- Inner half of the fold in a drone's arm. Datum: the joint face's centre; x outward, y toward the hinge, z up.
- Sits on a 60 mm spigot, x -75 to -24, with M5 threads at x -62 and -38 on both sides.
- Hinge: an upright 12 mm pin at (0, 50). The outer half's lug is 35.8 high with its bushes.
- Lock: an upright 12 mm stud at (-12, -44) in two bushes, 14 outside and 10 long. A 10 mm thick lever draws it outward with 9 kN at z = -19.75.
- The outer half's flat face, 70 high, meets this piece at x = 0. A 46 × 2 O-ring seals round a 40 mm wire way.
- A 4 × 22 mm sensor watches the lever from (-19.5, -30, -17.5).
- An 8 mm pin at (-15, 56.8) holds the folded arm.
- Thrust opens the underside with 512 N m.
- 400 a year, outdoors.

The joint must not open under 512 N m. About the top edge, the lock holds 9 kN × 54.75 mm = 493 N m, which falls short. So from y = -9 toward the lock the face stands back 0.8 mm. The lock then levers about that edge and pulls on the hinge pin with 9 × 35 / 59 = 5.3 kN. That adds 187 N m and makes 680.

The forces meet in thin corners round the lever's slot, so the piece is milled from 7075-T6. The collar is 22 mm thick and 70 high. Two cheeks, 10 and 15.5 mm thick, hold the stud in double shear on both sides of a 10.5 mm slot. Two ears, 17 mm thick, leave 36 mm for the lug.

The sleeve is 66 mm outside and bored 60.2, for 0.1 mm of glue round the spigot. The O-ring's groove is 1.6 deep, which squeezes the 2 mm cord by 20%. The bearing faces are masked when the rest is anodised.

CAD program (CadQuery, mm):

```python
"""Hinge fork."""

import math
import cadquery as cq

FOLD_RANGE = 131  # degrees that the outer half turns about the hinge pin to fold
CLEAR = {3: 3.4, 4: 4.5, 5: 5.5, 6: 6.6, 8: 9}
LEAD_IN = 0.5
TUBE_SEAT = 60.2
SLEEVE_D = 66
FORK_L = 75
COLLAR_T, COLLAR_H, COLLAR_FLAT, COLLAR_R = 22, 70, 14, 10
SEAT_X = 24  # joint face to the shoulder in each sleeve
FOLD_BORE, FOLD_LAND, COLLAR_BORE = 40, 12, 52
PIN_Y = 50
PIN_D = 12
LUG_R, LUG_FILLET, FORK_GAP = 12, 4.2, 36
BUSH_D = 14
STOW_R = 16.5
STOW_HOLE = 8.2
LUG_TOP = 13.5
LUG_CORNER = 6
STOW_AT = (STOW_R * math.sin(math.radians(FOLD_RANGE / 2)), PIN_Y + STOW_R * math.cos(math.radians(FOLD_RANGE / 2)))  # in the tongue; the fork's lies opposite
SEAL_ID, SEAL_CORD, GROOVE_W, GROOVE_DEEP = 46, 2, 2.8, 1.6
RELIEF_Y, RELIEF = -9, 0.8
FORK_SCREWS = (-62, -38)
LOCK_X = 12
LOCK_Y = 44
CHEEK_T, LOCK_SLOT, LOCK_BACK = (10, 15.5), 10.5, 30  # lower and upper cheek, the slot's height and its floor
PAD_Y, PAD_R = 56, 2
PAD_H = sum(CHEEK_T) + LOCK_SLOT
PAD_TOP, SLOT_Z = PAD_H - COLLAR_H / 2, CHEEK_T[0] + LOCK_SLOT / 2 - COLLAR_H / 2
SENSOR_X = -19.5
SENSOR_Z = -17.5
SENSOR_SEAT = 4.1
SENSOR_L = 22


def polar(r, angle):
    return (r * math.cos(math.radians(angle)), r * math.sin(math.radians(angle)))


STUD_AT = (-LOCK_X, -LOCK_Y)


def cross_holes(d, plane, *points):
    """Holes right through a tube or sleeve, square to its axis."""
    return cq.Workplane(plane).pushPoints(points).circle(d / 2).extrude(45, both=True)


def touching(r, x, y, way):
    """Where a line from x, y touches a circle about the origin; way 1 is the anticlockwise one."""
    return polar(r, math.degrees(math.atan2(y, x) + way * math.acos(r / math.hypot(x, y))))


def lug_plan():
    """Collar and lug from above."""
    x, y = touching(LUG_R, -LUG_R, LUG_TOP, -1)
    return (
        cq.Workplane("XY")
        .moveTo(0, -PAD_Y)
        .lineTo(-COLLAR_T, -PAD_Y)
        .lineTo(-COLLAR_T, PIN_Y + LUG_TOP)
        .lineTo(-LUG_R, PIN_Y + LUG_TOP)
        .lineTo(x, PIN_Y + y)
        .threePointArc((LUG_R, PIN_Y), (0, PIN_Y - LUG_R))
        .close()
        .extrude(COLLAR_H / 2, both=True)
        .edges(cq.selectors.NearestToPointSelector((-COLLAR_T, PIN_Y + LUG_TOP, 0)))
        .fillet(LUG_CORNER)
        .edges(cq.selectors.NearestToPointSelector((0, PIN_Y - LUG_R, 0)))
        .fillet(LUG_FILLET)
    )


def collar_section(reach):
    """The collar across the arm, from the lock's cheeks to the lug's side."""
    high = COLLAR_H / 2
    return (
        cq.Workplane("YZ")
        .polyline([(-PAD_Y, -high), (reach, -high), (reach, high), (-COLLAR_FLAT, high), (-PAD_Y, PAD_TOP)])
        .close()
        .extrude(2 * COLLAR_T, both=True)
        .edges(cq.selectors.NearestToPointSelector((0, -COLLAR_FLAT, high)))
        .fillet(COLLAR_R)
        .edges(cq.selectors.NearestToPointSelector((0, -PAD_Y, -high)))
        .fillet(PAD_R)
    )


sleeve = cq.Workplane("YZ", origin=(-FORK_L, 0, 0)).circle(SLEEVE_D / 2).extrude(FORK_L - COLLAR_T)

bores = (
    cq.Workplane("XY")
    .polyline([
        (-FORK_L, 0),
        (-FORK_L, TUBE_SEAT / 2 + LEAD_IN),
        (-FORK_L + LEAD_IN, TUBE_SEAT / 2),
        (-SEAT_X, TUBE_SEAT / 2),
        (-SEAT_X, COLLAR_BORE / 2),
        (-FOLD_LAND, COLLAR_BORE / 2),
        (-FOLD_LAND, FOLD_BORE / 2),
        (0, FOLD_BORE / 2),
        (0, 0),
    ])
    .close()
    .revolve(360, (0, 0, 0), (1, 0, 0))
)

# the lever's slot
lever_slot = cq.Workplane("XY", origin=(0, -LOCK_BACK - PAD_Y / 2, SLOT_Z)).box(2 * FORK_L, PAD_Y, LOCK_SLOT)

# the upper cheek's top
cheek_top = cq.Workplane("XY", origin=(0, -SLEEVE_D / 2 - PAD_Y / 2, PAD_TOP)).box(
    2 * FORK_L, PAD_Y, COLLAR_H, centered=(True, True, False)
)

gap = cq.Workplane("XY", origin=(0, SLEEVE_D / 2, 0)).box(
    4 * COLLAR_T, 2 * PIN_Y, FORK_GAP, centered=(True, False, True)
)

relief = cq.Workplane("XY", origin=(-RELIEF / 2, RELIEF_Y - PAD_Y / 2, 0)).box(RELIEF, PAD_Y, COLLAR_H)

seal_groove = (
    cq.Workplane("YZ")
    .circle((SEAL_ID + SEAL_CORD + GROOVE_W) / 2)
    .circle((SEAL_ID + SEAL_CORD - GROOVE_W) / 2)
    .extrude(-GROOVE_DEEP)
)

sensor = (
    cq.Workplane("XZ", origin=(SENSOR_X, -LOCK_BACK, SENSOR_Z))
    .circle(SENSOR_SEAT / 2)
    .extrude(-SENSOR_L)
)

fork = (
    lug_plan()
    .intersect(collar_section(2 * PIN_Y))
    .union(sleeve)
    .cut(bores)
    .cut(lever_slot)
    .cut(cheek_top)
    .cut(cross_holes(STOW_HOLE, "XY", (-STOW_AT[0], STOW_AT[1])))
    .cut(gap)
    .cut(cross_holes(PIN_D, "XY", (0, PIN_Y)))
    .cut(cross_holes(BUSH_D, "XY", STUD_AT))
    .cut(relief)
    .cut(seal_groove)
    .cut(cross_holes(CLEAR[5], "XZ", *[(x, 0) for x in FORK_SCREWS]))
    .cut(sensor)
)

result = fork
```
